Front half of a school robot's controller case, 20,000 a year. Pupils plug leads in and work the controls; lamps on the board must show.

Datum: centre of the case's back; X right, Y up, Z forward, in mm.
- Rear half: rim 54 × 66, corners 3, at Z 6.5. Ribs 1.2 wide stand 0.6 proud on both its sides at Y −1 and −14, and go on over the front half.
- Board front: Z 5.2, to be clamped. Four 2.2 mm thread-forming screws come from behind at (±21, 27) and (±8.5, −11), ending at Z 10.2.
- Motor sockets 7.4 × 5.8 at (±16.5, −24), up to Z 12.2, their plugs to Z 15. Battery sockets 7.9 × 8.5 at (±5.5, −24), plugs to Z 21.7. Fingers must grip the plugs.
- Sensor pins: three upright rows of three, pitch 2.54, at X 14.4, 18 and 21.6, Y −10. One more row at (19.5, 14).
- Slide knob 3.8 square at (13, 12), travel 2.2. Its body reaches Z 11.6.
- Button cap 6 across at (19.5, 0.5). Infrared receiver at (−18, −1).

The roof lies at Z 13.5 with 1.4 mm walls, which clears the switch body by 0.5 mm. At that height a motor plug would stand out by only 1.5 mm. The lower end therefore steps down to Z 7.9 over a width of 44 mm, and fingers can reach all 2.8 mm of plug that stand out of the socket.

Smoked, see-through polycarbonate shows the lamps without separate windows. It is also tough enough for screws that form their own thread, where clear polystyrene could crack.

Four 4.8 mm bosses run from the roof to the board and clamp it against the rear half. The screws bite 5 mm deep in them.

Each socket has a window 0.5 mm clear all round. The three sensor rows share one opening, and knob, button and receiver have their own.

All openings face forward, and the side walls and bosses have draft, so the mould opens straight at the seam without slides.

The model, in CadQuery:

```python
"""Controller cover."""

import cadquery as cq

DRAFT = 0.6
ROOT = 0.6  # radius where a wall meets its floor inside a moulding
SCREW_BOSS = 4.8
SCREW_PILOT = 1.85  # the hole is 0.1 wider at its mouth
BOX = (54, 66)
BOX_CORNER = 3
BOX_WALL = 1.4
BOX_SEAM = 6.5
BOX_HEIGHT = 13.5
BOX_RIB = (0.6, 1.2)  # on the sides: proud, wide
BOX_RIBS = (-1, -14)
BOX_SCREWS = [(s * x, y) for x, y in ((21, 27), (8.5, -11)) for s in (1, -1)]
BOARD = (49, 61, 1.6)
BOARD_Z = 3.6
BOARD_TOP = BOARD_Z + BOARD[2]
WELL = (44, -16.5, 1.5)  # the cover steps down round the plugs, so that fingers can hold them: width, upper end, corner
SOCKET_ROW = -23.5
SOCKET = (7.4, 5.8, 7)  # JST XH, two poles, for the motors
SOCKET_OFFSET = -0.5  # of its body from its pins
SOCKETS = [(s * 16.5, SOCKET_ROW) for s in (1, -1)]
INLET = (7.9, 6.8, 3.2)  # JST VH, two poles, for the battery cases: their plugs are too large for any other socket
INLET_OFFSET = -1.4  # of its body from its pins
INLET_LOCK = (5.4, 1.7, 9.4)
INLETS = [(s * 5.5, SOCKET_ROW) for s in (1, -1)]
PORT_PITCH = 2.54  # pin headers of three poles
SENSOR_PORTS = [(x, -10) for x in (14.4, 18, 21.6)]
PROGRAM_PORT = (19.5, 14)
RECEIVER_AT = (-18, -1)  # for an infrared remote control
RECEIVER_WINDOW = 4.5
SWITCH_AT = (13, 12)
SWITCH_TRAVEL = 2.2
KNOB = 3.8
BUTTON_AT = (19.5, 0.5)
BUTTON_CAP = 6
SIDES = (1, -1)  # the robot's left, its right


def level_plane(level):
    return cq.Workplane("XY", origin=(0, 0, level))


def rounded(width, height, corner, at=(0, 0)):
    """A rectangle with round corners, centred here."""
    sketch = cq.Sketch().rect(width, height).vertices().fillet(corner).reset()
    return sketch.moved(cq.Location(cq.Vector(at[0], at[1], 0)))


def box_section(inset):
    return rounded(BOX[0] - 2 * inset, BOX[1] - 2 * inset, BOX_CORNER - inset)


def box_room(level):
    """The hollow of the controller from its seam to this level."""
    return (
        level_plane(BOX_SEAM)
        .placeSketch(box_section(BOX_WALL))
        .extrude(level - BOX_SEAM, taper=DRAFT)
        .faces(">Z")
        .edges()
        .fillet(ROOT)
    )


def box_shell(level, edge):
    """The outside of a half, from the seam to this level, with the ribs on its sides."""
    rise = level - BOX_SEAM
    body = (
        level_plane(BOX_SEAM)
        .placeSketch(box_section(0))
        .extrude(rise, taper=DRAFT)
        .faces(">Z")
        .edges()
        .fillet(edge)
    )
    ribs = (
        level_plane(BOX_SEAM)
        .pushPoints([(s * BOX[0] / 2, y) for s in SIDES for y in BOX_RIBS])
        .rect(2 * BOX_RIB[0], BOX_RIB[1])
        .extrude(rise - edge, taper=DRAFT)
    )
    return body.union(ribs)


def plug_well(wall):
    """The step in the cover's lower end, grown by this wall."""
    width, end, corner = WELL
    return (
        level_plane(BOX_SEAM + BOX_WALL - wall)
        .placeSketch(rounded(width + 2 * wall, BOX[1] / 2, corner + wall, (0, end + wall - BOX[1] / 4)))
        .extrude(BOX_HEIGHT, taper=-DRAFT)
    )


def cover_room():
    return box_room(BOX_HEIGHT - BOX_WALL).cut(plug_well(BOX_WALL))


roof = BOX_HEIGHT - BOX_WALL
part = box_shell(BOX_HEIGHT, 1.5).cut(plug_well(0)).cut(cover_room())

bosses = level_plane(roof).pushPoints(BOX_SCREWS).circle(SCREW_BOSS / 2).extrude(BOARD_TOP - roof, taper=DRAFT)
pilots = (
    level_plane(BOARD_TOP)
    .pushPoints(BOX_SCREWS)
    .circle(SCREW_PILOT / 2 + 0.05)
    .extrude(roof - BOARD_TOP, taper=DRAFT)
)
part = part.union(bosses).cut(pilots)

plug_openings = [rounded(SOCKET[0] + 1, SOCKET[1] + 1, 0.5, (x, y + SOCKET_OFFSET)) for x, y in SOCKETS] + [
    rounded(INLET[0] + 1, INLET[1] + INLET_LOCK[1] + 1, 0.5, (x, y + INLET_OFFSET + INLET_LOCK[1] / 2))
    for x, y in INLETS
]
part = part.cut(level_plane(BOX_SEAM).placeSketch(*plug_openings).extrude(BOX_WALL))

roof_openings = [
    rounded(
        SENSOR_PORTS[2][0] - SENSOR_PORTS[0][0] + PORT_PITCH + 1,
        3 * PORT_PITCH + 1,
        0.5,
        SENSOR_PORTS[1],
    ),
    rounded(PORT_PITCH + 1, 3 * PORT_PITCH + 1, 0.5, PROGRAM_PORT),
    rounded(KNOB + 1, KNOB + SWITCH_TRAVEL + 1, 0.5, SWITCH_AT),
]
part = part.cut(level_plane(roof).placeSketch(*roof_openings).extrude(BOX_WALL))
part = part.cut(level_plane(roof).pushPoints([BUTTON_AT]).circle(BUTTON_CAP / 2 + 0.4).extrude(BOX_WALL))
part = part.cut(level_plane(roof).pushPoints([RECEIVER_AT]).circle(RECEIVER_WINDOW / 2).extrude(BOX_WALL))

result = part
```
